A toy robot's head turns on an upright M3 screw, and this part carries that screw between the front and back of the torso. The two torso faces are 37.5 mm apart, each with one M3 screw on the centre line. From the front face and the height of those screws, the neck screw stands 8.7 mm back and the neck's seat is 7.5 mm up. Forcing the head puts 0.1 N·m of turning into the seat, or 0.175 N·m fore and aft. The set is played with indoors by children from six, who should be able to fit the part either way round. 50,000 a year.

The fore-and-aft moment is the hard case. I span the gap with a U whose web is the neck's seat and whose flanges hang down to the two torso screws. A post from the front face alone would put the whole moment into one bent corner.

Treated as hinged at the flanges, the longer side of the web takes about three quarters of 175 N·mm. At the 3.3 mm neck hole, (9.6 − 3.3) × 0.76²/6 = 0.61 mm³, so the stress is about 220 MPa. Stainless steel 430 yields at 260 MPa, so the margin is thin and needs a test.

A second 3.3 mm hole mirrors the neck's, so the bracket fits either way round. A 4 mm hole lies between them. One die pierces, notches, bends and parts it, and tumbling smooths the edges.

The model, in build123d:

```python
"""Bridge bracket, drawn upside down: z = 0 is the neck's seat, and x runs fore and aft from the middle of the span."""

from build123d import *

PITCH = 10
HOLE = 4
FIT = 3.3  # a hole that turns on its screw or keys a piece on it; it lies under the head or nut
WIDTH = 9.6  # of every strip and bracket
T = 0.76  # all strips and brackets
BEND_R = 0.8
BAND = (45, 9.5, [FIT, HOLE], [HOLE] * 3)  # the U bracket whose web is the torso's front face; only its 9.5 is used here, from the web's outer face to the first flange hole
BRIDGE_BRACKET = (2 * (BAND[1] + PITCH - T), 7.5, [HOLE], [FIT, HOLE, FIT])  # carries the neck from chest to back


def row(count):
    """Places of so many holes on the pitch, centred on 0."""
    return [(k - (count - 1) / 2) * PITCH for k in range(count)]


def u_bracket(width, first, flange_holes, web_holes):
    """The web lies on z = 0 along x, and both flanges stand up."""
    last = first + (len(flange_holes) - 1) * PITCH
    height = last + WIDTH / 2
    with BuildPart() as bracket:
        with BuildSketch(Plane.XZ):
            with Locations((0, height)):
                RectangleRounded(width, 2 * height, BEND_R + T)
                RectangleRounded(width - 2 * T, 2 * (height - T), BEND_R, mode=Mode.SUBTRACT)
        extrude(amount=WIDTH / 2, both=True)
        with BuildSketch(Plane.YZ):
            SlotCenterToCenter(2 * last, WIDTH, rotation=90)
            for k, hole in enumerate(flange_holes):
                with Locations((0, first + k * PITCH)):
                    Circle(hole / 2, mode=Mode.SUBTRACT)
        extrude(amount=width, both=True, mode=Mode.INTERSECT)
        for x, hole in zip(row(len(web_holes)), web_holes):
            with Locations((x, 0, T)):
                Hole(hole / 2, T)
    return bracket.part


result = u_bracket(*BRIDGE_BRACKET)
```
